- Pushes three nested springs together inside a robot's balancer; 16.6 kN in all at full stroke, 5.8 at the least.
- Springs, outside diameter and wire: 168 and 17, 124 and 13, 87 and 9.5 mm. Each must stay centred, and none may rub on the next.
- They stand in a can of 174 mm bore, which the plate must not touch.
- A rod pulls the plate. It has an M24 x 2 thread, 34 mm long, whose first 5 mm are relieved, and a 32 mm shoulder that the plate seats on.
- A plastic sleeve of 66 mm sits on the rod and ends 1 mm short of the same face, with room to grow when warm.
- Closed can, little dust, a film of grease. One in each of 300 robots a year.

Everything here is round, so the plate is turned from C45, ring-shaped seat included, and tapped through.

All three springs stand on one level, 21 mm behind the face that meets the rod. A rim from 125 to 133 mm, 6 mm high, does two jobs: the outer spring fits round it and the middle one inside it. The inner spring fits over the boss, which is 66 mm across, and 67 mm in the last 6 mm before the seat.

The flange is 168 mm across, 3 mm clear of the can all round, and 14 mm thick. The springs press on average 30 mm outside the boss, so it bends with 16.6 kN x 30 mm = 500 N m round a 210 mm circumference. That gives about 73 MPa.

Boss and flange together are 35 mm long. Less the rod's relief, 29 mm of thread are engaged, more than the M24's own diameter.

The part in CadQuery (millimetres):

```python
"""Spring plate."""

import cadquery as cq

PULL_M = 24
GUIDE_D = 66
PISTON_D = 168
PISTON_T = 14
PISTON_BOSS = 21
SEAT_RIM = (125, 133)
SEAT_H = 6
LEAD = 1

seat_z = PISTON_BOSS - SEAT_H
top = PISTON_BOSS + PISTON_T

# guide boss, seat rim and plate, with every outer edge chamfered
plate = (
    cq.Workplane("XZ")
    .polyline([
        (0, 0),
        (GUIDE_D / 2 - LEAD, 0),
        (GUIDE_D / 2, LEAD),
        (GUIDE_D / 2, seat_z),
        (SEAT_RIM[1] / 2 - LEAD, seat_z),
        (SEAT_RIM[1] / 2, seat_z + LEAD),
        (SEAT_RIM[1] / 2, PISTON_BOSS),
        (PISTON_D / 2 - LEAD, PISTON_BOSS),
        (PISTON_D / 2, PISTON_BOSS + LEAD),
        (PISTON_D / 2, top - LEAD),
        (PISTON_D / 2 - LEAD, top),
        (0, top),
    ])
    .close()
    .revolve(360, (0, 0, 0), (0, 1, 0))
)

# rod thread
plate = plate.faces(">Z").workplane(origin=(0, 0, top)).hole(PULL_M)

# spring seat
spring_seat = (
    cq.Workplane("XY", origin=(0, 0, seat_z))
    .circle(SEAT_RIM[0] / 2)
    .circle((GUIDE_D + 1) / 2)
    .extrude(SEAT_H)
)

result = plate.cut(spring_seat)
```
